A robot vacuum's blower sits on rubber mounts and blows into a fixed exhaust duct, and the joint between them must be closed without passing on vibration. The blower's outlet is 18.4 by 13.2 mm, in the middle of a flat flange of 23.2 by 18 mm. The duct's flat face has an opening 13 mm high, which narrows from 18 mm wide at the top to 17 mm at the bottom. The face leans by its mould's draft of 0.6 degrees, and stands 1.48 mm away at the flange's top edge and 1.66 mm at its bottom edge. At most 4,000 Pa acts across the joint, with warm, filtered air. The part stays on the blower when that is lifted out. 200,000 are needed each year.

Anything stiff in this gap would bridge the rubber mounts, so the gasket is soft foam, cut from sheet on a steel-rule die.

It is 2 mm thick in a gap of 1.48 to 1.66 mm, a squeeze of 26 percent at the top and 17 percent at the bottom. That leaves 0.52 mm of spring at the top and 0.34 mm at the bottom to follow the blower as it moves on its mounts, while the push on them stays small.

The outline is the flange's, 23.2 by 18 mm, and the opening is the outlet's, so no foam hangs in the stream. This leaves a bar 2.4 mm wide all round, enough to glue to the flange and to cut without tearing. The corners have radii of 1 mm outside and 0.5 mm inside, which suit a bent steel rule.

The part in build123d (millimetres):

```python
"""Fan gasket."""

import math
from build123d import *

DRAFT = 0.6
FAN_Z = (42, 58)
OUTLET_X = (-89, -67.8)
FAN_WALL = 1.4
GASKET_T = 2


def poly(*points, r=0):
    with BuildSketch() as sketch:
        clockwise = sum((b[0] - a[0]) * (b[1] + a[1]) for a, b in zip(points, points[1:] + points[:1])) > 0
        Polygon(*(points[::-1] if clockwise else points), align=None)
        if r:
            fillet(sketch.vertices(), r)
    return sketch.sketch


def rect(x0, x1, y0, y1, r=0):
    return poly((x0, y0), (x1, y0), (x1, y1), (x0, y1), r=r)


def tiles(w, h, *points, r=0):
    return Sketch() + [rect(x - w / 2, x + w / 2, y - h / 2, y + h / 2, r) for x, y in points or [(0, 0)]]


def pad(outline, z0, z1, draft=DRAFT, on=Plane.XY, mode=Mode.ADD):
    """Extrudes an outline from z0 to z1; it narrows on the way by the draft."""
    way = on.z_dir * math.copysign(1, z1 - z0)
    prisms = extrude(on.offset(z0) * Sketch(outline.faces()), abs(z1 - z0), way, mode=Mode.PRIVATE).solids()
    if draft:
        base = Plane(on.offset(z0).origin, z_dir=way)
        prisms = [p.draft([f for f in p.faces() if abs(f.normal_at().dot(way)) < 0.5], base, draft) for p in prisms]
    add(Compound(prisms) if mode == Mode.INTERSECT else list(prisms), mode=mode)


OUTLET = (OUTLET_X[1] - OUTLET_X[0] - 2 * FAN_WALL, FAN_Z[1] - FAN_Z[0] - 2 * FAN_WALL)
GASKET_W = FAN_WALL + 1
outline = tiles(*(v + 2 * GASKET_W for v in OUTLET), r=1) - tiles(*OUTLET, r=0.5)
z0 = 0
z1 = GASKET_T
on = Plane.XY
draft = 0

with BuildPart() as part:
    pad(outline, z0, z1, draft, on)

result = part.part
```
